Design the base of a benchtop 96-channel pipettor. Datum: centre of the underside, x right, y back, mm.

- Two microplate bases, 127.76 x 85.48, stand at (0, -16) and (143, -16).
- A rack carrier, 136.3 x 98.1 with 3 mm corners, is centred at (-143, -14). Its 4 mm floor must lie level with the plates. Screws: M4 at (-143 ± 56, 6), M2.5 at (-143 ± 43, 31.05).
- A rail, 360 x 24, runs along y = 56 on nine M4 screws at 40 pitch.
- A detent strip, 320 x 10 x 2.8 with 3 mm corners, lies flush at y = 84; M3 at x ±153.
- M5 stop screws: (±199.5, 73).
- Bonded 6 mm posts: (65, 32), (208, 32).
- Handles of 8 mm rod, ends tapped M4: (±217, ±51).

Fitting tips presses 480 N onto the carrier while the rail pulls up 360 N. Bench room is 510 x 310. It is wiped with ethanol. We need 200 a year.

Everything that must line up sits on this piece, so I mill it from one aluminium 6061-T6 plate, 452 x 192 x 16 mm, and anodise it.

The nests are 128.3 x 86.1 mm and 5 mm deep, with a 1.5 mm lead-in. A cutter leaves round corners, so 6 mm reliefs are centred 1.8 mm from both walls. Their 3 mm radius reaches past the true corner, 2.55 mm away. The carrier's pocket is 9 mm deep, which brings its 4 mm floor level with the nests and leaves 7 mm for its threads.

The rail lies in a seat 1 mm deep and 24.2 mm wide, which sets its line. Its M4 threads are 10 mm deep, and the drilled holes stop 3.6 mm above the underside. Post sockets are 6.1 mm wide for the adhesive and 14 mm deep. Handle screws enter from below in counterbores. The top edge has a 5 mm chamfer, and a half-round groove runs along the front.

CAD program (CadQuery, mm):

```python
"""Deck."""

import cadquery as cq

PITCH = {2: 0.4, 2.5: 0.45, 3: 0.5, 4: 0.7, 5: 0.8, 6: 1, 8: 1.25}
CLEAR = {2: 2.4, 2.5: 2.9, 3: 3.4, 4: 4.5, 5: 5.5}
SINK = {2: 4.2, 2.5: 5, 3: 6, 4: 7.5, 5: 9}
SIDES = (-1, 1)


def pairs(x, *ys):
    """Places to the left and right of the middle."""
    return [(s * x, y) for y in ys for s in SIDES]


def row(pitch, count, middle=0):
    return [middle + pitch * (k - (count - 1) / 2) for k in range(count)]


DECK_RAIL = dict(l=360, w=24, h=8, pitch=40, n=9, m=4, sink=4.5, top=14, gap=3.4, cw=40, cl=60, bx=28, by=28, deep=3.6)
DECK_L, DECK_W, DECK_T, DECK_R, DECK_BEVEL = 452, 192, 16, 12, 5
STATION, NEST_Y = 143, -16
NEST_L, NEST_W, NEST_DEEP, NEST_LEAD = 128.3, 86.1, 5, 1.5  # SBS nest, for a base of 127.76 x 85.48
RELIEF_D = 6  # corner reliefs
RELIEFS = pairs(NEST_L / 2 - 1.8, 1.8 - NEST_W / 2, NEST_W / 2 - 1.8)
NESTS = [(0, NEST_Y), (STATION, NEST_Y)]
GROOVE_L, GROOVE_D, GROOVE_Y = 406, 8, -76.5
RAIL_Y, SEAT_L, SEAT_W, SEAT_DEEP, SEAT_R = 56, 380, 24.2, 1, 3
RAIL_HOLES = [(x, RAIL_Y) for x in row(DECK_RAIL["pitch"], DECK_RAIL["n"])]
STRIP_L = 320
STRIP_W = 10
STRIP_T = 2.8
STRIP_Y = 84
STRIP_SCREW_X = 153
STRIP_SCREWS = pairs(STRIP_SCREW_X, STRIP_Y)
SEATS = [(RAIL_Y, SEAT_L, SEAT_W, SEAT_DEEP), (STRIP_Y, STRIP_L + 0.6, STRIP_W + 0.6, STRIP_T)]
HANDLE_X = 217
HANDLE_SPAN = 102
HANDLE_HOLES = pairs(HANDLE_X, -HANDLE_SPAN / 2, HANDLE_SPAN / 2)
HANDLE_SINK = 7
DECK_TAP, LONG_TAP = 8, 10
HOLDER_FLOOR = 4
HOLDER_WALL = 4
HOLDER_BACK = 8
HOLDER_R = 3
HOLDER_SUNK, HOLDER_PLAY = NEST_DEEP + HOLDER_FLOOR, 0.15  # its floor lies level with the nests, so that tips 59 long lift clear of their rack
HOLDER_AT, HOLDER_SEAT = (-STATION, NEST_Y), DECK_T - HOLDER_SUNK
HOLDER_L = NEST_L + 2 * HOLDER_WALL
HOLDER_Y0, HOLDER_Y1 = -NEST_W / 2 - HOLDER_WALL, NEST_W / 2 + HOLDER_BACK
FLOOR_SCREWS = pairs(56, 22)
WALL_SCREWS = pairs(43, NEST_W / 2 + HOLDER_BACK / 2)
POSTS = [(x + 65, 32) for x, _ in NESTS]
POST_SOCKET, POST_ROOT = 6.1, 14  # bonded into the deck with retaining compound
FOOT_W = 100
OVERRUN = 0.5
BUMPER_D = 12
BUMPERS = pairs(STATION + OVERRUN + (FOOT_W + BUMPER_D) / 2, 73)
UP = (0, 0, 1)
DOWNWARD = (0, 0, -1)
RIGHT = (1, 0, 0)


def flat(body, points, z):
    """Places (x, y) on a level face."""
    return body.copyWorkplane(cq.Workplane("XY", origin=(0, 0, z))).pushPoints(points)


def shifted(points, by):
    return [(x + by[0], y + by[1]) for x, y in points]


def rounded(length, width, radius):
    return cq.Sketch().rect(length, width).vertices().fillet(radius)


def core_deep(m, deep):
    return deep + 2 * PITCH[m]


def tap(places, m, deep):
    return places.cboreHole(m - PITCH[m], m, deep, core_deep(m, deep))


deck = (
    cq.Workplane("XY")
    .box(DECK_L, DECK_W, DECK_T, centered=(True, True, False))
    .edges("|Z")
    .fillet(DECK_R)
    .faces(">Z")
    .edges()
    .chamfer(DECK_BEVEL)
)

lead = (
    cq.Workplane("XY", origin=(0, 0, DECK_T - NEST_LEAD))
    .placeSketch(rounded(NEST_L + 2 * NEST_LEAD, NEST_W + 2 * NEST_LEAD, RELIEF_D / 2 + NEST_LEAD))
    .extrude(2 * NEST_LEAD)
    .faces("<Z")
    .edges()
    .chamfer(NEST_LEAD)
)
for x, y in NESTS:
    deck = deck.cut(lead.translate((x, y, 0)))
deck = flat(deck, NESTS, DECK_T).placeSketch(rounded(NEST_L, NEST_W, RELIEF_D / 2)).cutBlind(-NEST_DEEP)
for nest in NESTS:
    deck = flat(deck, shifted(RELIEFS, nest), DECK_T).hole(RELIEF_D, NEST_DEEP)

groove = cq.Plane(origin=(0, GROOVE_Y, DECK_T), xDir=UP, normal=RIGHT)
deck = deck.cut(cq.Workplane(groove).cylinder(GROOVE_L, GROOVE_D / 2))
deck = deck.cut(
    cq.Workplane(groove)
    .pushPoints([(0, 0, -GROOVE_L / 2), (0, 0, GROOVE_L / 2)])
    .sphere(GROOVE_D / 2, combine=False)
)

for y, length, width, deep in SEATS:
    deck = flat(deck, [(0, y)], DECK_T).placeSketch(rounded(length, width, SEAT_R)).cutBlind(-deep)

holder_outline = rounded(
    HOLDER_L + 2 * HOLDER_PLAY, HOLDER_Y1 - HOLDER_Y0 + 2 * HOLDER_PLAY, HOLDER_R + HOLDER_PLAY
)
holder_middle = shifted([(0, (HOLDER_Y0 + HOLDER_Y1) / 2)], HOLDER_AT)
deck = flat(deck, holder_middle, DECK_T).placeSketch(holder_outline).cutBlind(-HOLDER_SUNK)

deck = tap(flat(deck, RAIL_HOLES, DECK_T - SEAT_DEEP), DECK_RAIL["m"], LONG_TAP)
deck = tap(flat(deck, STRIP_SCREWS, DECK_T - STRIP_T), 3, DECK_TAP)
deck = tap(flat(deck, BUMPERS, DECK_T), 5, LONG_TAP)
deck = flat(deck, POSTS, DECK_T).hole(POST_SOCKET, POST_ROOT)
deck = flat(deck, shifted(FLOOR_SCREWS, HOLDER_AT), HOLDER_SEAT).hole(4, HOLDER_SEAT)
deck = flat(deck, shifted(WALL_SCREWS, HOLDER_AT), HOLDER_SEAT).hole(2.5, HOLDER_SEAT)

underside = cq.Workplane(cq.Plane(origin=(0, 0, 0), xDir=RIGHT, normal=DOWNWARD))
deck = deck.copyWorkplane(underside).pushPoints(HANDLE_HOLES).cboreHole(CLEAR[4], SINK[4], HANDLE_SINK, DECK_T)

result = deck
```
